A block with four cups and a valve at each end hangs in this housing below two moving probes. Datum: the middle of the valves' common axis, which runs front to back.

- The block's left face is 21.5 mm left, with M4 threads 7 down and 28 up, and an outlet elbow, 8 mm thick, 12 up.
- Four cup necks, 8.5 mm thick on an 18 mm square, end 44 up. They must come flush through the top; the rest of the block ends 39.5 up.
- The valves reach 65 mm forward and back and are 34 mm square.
- M6 hose fittings with 11 mm flanges: four in the top, twelve below.
- Two grommets for 16 mm holes pass the valves' leads to the left, about 26 forward and back.
- The instrument's panel is 80 behind, with M4 threads 32.5 left, at 40 down, 4.5 down and 31 up.
- Load: 0.5 kg, and 18 N down on a front cup.
- Spills. 100 a year.

The block has to go in sideways and then rise, so that its necks enter the roof. That asks for a channel: roof, left wall and floor, open on the right and at both ends. The open side also leaves the hoses within reach.

One sheet of 2 mm stainless makes it, laser cut and bent, with no seam to rust under spills. The roof has four 10 mm holes, which leave 0.75 mm round each neck. The fittings go through 6.5 mm holes in two columns 18 mm apart. In the floor they are 14 and 15 mm apart along each column, so the 11 mm flanges clear each other.

The wall carries the block on two M4 screws, and a 10 mm hole lets the elbow in. Its rear edge turns outward into a flange on the panel, where a key reaches all three screws from the front before the elbow's hose goes on: that hangs 30.5 left, in front of the lower two. 18 N at 89 mm, and the block and 0.45 kg of sheet at 80, make 2.3 N m; over the 71 mm between the outer screws that is only 33 N.

CAD program (CadQuery, mm):

```python
"""Bay."""

import cadquery as cq

PLATE = 2
CLEAR = {1.6: 1.8, 2: 2.4, 2.5: 2.9, 3: 3.4, 4: 4.5}
BAY_GROMMET = (16, 12, 21)
CORNER_R = 2
PANEL_Y = 40
BAY_AT, BAY_W, BAY_Y, BAY_Z = (183.5, -40, 150), 47, -79, (-53, 44)
BAY_FLANGE_X, BAY_SCREW_X, BAY_SCREW_Z = -40.5, -32.5, (-40, -4.5, 31)
CUP_PITCH = 18
ROOF_HOLE = 10
BULKHEAD_HOLE, END_ROW, FLOOR_ROWS = 6.5, 62, (33, 47)
OVERFLOW_Z = 12
OVERFLOW_HOLE = 10
PAD_SCREWS = (-7, 28)
BAY_GROMMET_Y = 26


def either(middle, pitch):
    return middle - pitch / 2, middle + pitch / 2


CUPS = [(x, y) for y in either(0, CUP_PITCH) for x in either(0, CUP_PITCH)]
END_HOLES = [(x, y) for y in (-END_ROW, END_ROW) for x in either(0, CUP_PITCH)]
FLOOR_HOLES = [(x, way * y) for way in (-1, 1) for y in FLOOR_ROWS for x in either(0, CUP_PITCH)]
BAY_GROMMETS = [(-BAY_GROMMET_Y, 0), (BAY_GROMMET_Y, 0)]

t, b = PLATE, 2 * PLATE
(left, right), (floor, roof), panel = either(0, BAY_W), BAY_Z, PANEL_Y - BAY_AT[1]
rear, flange_z = panel - b, (floor + b + t, roof - b - t)
depth = rear - t - BAY_Y

# closed wall, floor and roof
inside = (
    cq.Workplane(origin=(left + t, BAY_Y, floor + t))
    .box(BAY_W - t, depth, roof - floor - 2 * t, centered=False)
    .edges("|Y").edges("<X").fillet(t)
)
channel = (
    cq.Workplane(origin=(left, BAY_Y, floor))
    .box(BAY_W, depth, roof - floor, centered=False)
    .edges("|Y").edges("<X").fillet(b)
    .cut(inside)
    .edges("|Z").edges(">X").fillet(t)
)

# flange, with its bend
flange = (
    cq.Workplane(origin=(0, 0, flange_z[0]))
    .moveTo(left, rear - t)
    .lineTo(left, rear)
    .tangentArcPoint((left - t, panel - t), relative=False)
    .lineTo(BAY_FLANGE_X, panel - t)
    .lineTo(BAY_FLANGE_X, panel)
    .lineTo(left - t, panel)
    .tangentArcPoint((left + t, rear), relative=False)
    .lineTo(left + t, rear - t)
    .close()
    .extrude(flange_z[1] - flange_z[0])
    .edges("|Y").edges("<X").fillet(CORNER_R)
)

bay = channel.union(flange)

# holes in the wall
bay = (
    bay.copyWorkplane(cq.Workplane("YZ", origin=(left, 0, 0)))
    .pushPoints([(0, z) for z in PAD_SCREWS]).circle(CLEAR[4] / 2).cutBlind(t)
    .copyWorkplane(cq.Workplane("YZ", origin=(left, 0, 0)))
    .pushPoints(BAY_GROMMETS).circle(BAY_GROMMET[0] / 2).cutBlind(t)
    .copyWorkplane(cq.Workplane("YZ", origin=(left, 0, 0)))
    .pushPoints([(0, OVERFLOW_Z)]).circle(OVERFLOW_HOLE / 2).cutBlind(t)
)

# floor, then roof
bay = (
    bay.copyWorkplane(cq.Workplane("XY", origin=(0, 0, floor)))
    .pushPoints(END_HOLES + FLOOR_HOLES).circle(BULKHEAD_HOLE / 2).cutBlind(t)
    .copyWorkplane(cq.Workplane("XY", origin=(0, 0, roof - t)))
    .pushPoints(END_HOLES).circle(BULKHEAD_HOLE / 2).cutBlind(t)
    .copyWorkplane(cq.Workplane("XY", origin=(0, 0, roof - t)))
    .pushPoints(CUPS).circle(ROOF_HOLE / 2).cutBlind(t)
)

# flange screws
result = (
    bay.copyWorkplane(cq.Workplane("XZ", origin=(0, panel, 0)))
    .pushPoints([(BAY_SCREW_X, z) for z in BAY_SCREW_Z]).circle(CLEAR[4] / 2).cutBlind(t)
)
```
